At each end of the shoulder's travel an iron lug on the robot's arm runs against the turret. Put something between them that softens the contact and holds the drive's peak torque of 460 N m.

Datum is the machined iron seat. It has two M4 threads, 10 mm apart on a line parallel to the shoulder axis, and is about 18 to 20 mm wide across that line, as its cast sides taper. The lug arrives flat and parallel to the seat, 18 mm above it. The centre of contact is 76.5 mm from the shoulder axis. The lug covers about 18.5 mm along the line of threads and 16.5 mm across it.

No metal may touch the lug, even with the buffer squeezed. Oil mist, 0 to 40 °C. There are two on each robot, both alike: 2,000 a year.

Peak torque gives 460/0.0765 = 6.0 kN on one small face. That calls for a solid block of tough elastomer, and I mill it from TPU plate. It resists oil, and a plain block needs no mould.

The block is 22 x 18 mm and 18 high, the height at which the lug arrives. Its long side follows the line of threads. The upright edges are rounded to 3 mm.

The screws must not meet the lug. Each hole has an 8 mm counterbore, 14 deep, which leaves a 4 mm floor. An M4 button head then lies 11.8 mm below the face. The holes in the floor are 6 mm, wide enough for a steel spacer tube, so that the screw tightens on steel and not on rubber.

The pressure is about 6,000/(18.5 × 16.5 − 100) = 29 MPa. How far the block squeezes at that load is to be tested against the 11.8 mm.

The part in FreeCAD (millimetres):

```python
"""J2 buffer."""

import FreeCAD as App
import Part
from FreeCAD import Vector

J2_BUFFER = (22, 18, 18)
BUFFER_APART = 10
SPACER_D, SPACER_L = 6, 4  # steel tubes in the buffers, which their screws clamp
BUFFER_R = 3

length, width, height = J2_BUFFER

block = Part.makeBox(length, width, height, Vector(-length / 2, -width / 2, 0))
block = block.makeFillet(BUFFER_R, [e for e in block.Edges if e.BoundBox.ZLength > height / 2])

holes = []
for x in (BUFFER_APART / 2, -BUFFER_APART / 2):
    spacer = Part.makeCylinder(SPACER_D / 2, height, Vector(x, 0, 0))
    counterbore = Part.makeCylinder(8 / 2, height - SPACER_L, Vector(x, 0, SPACER_L))  # the screws' heads lie below the stroke
    holes += [spacer, counterbore]

result = block.cut(holes).removeSplitter()
Part.show(result)
```
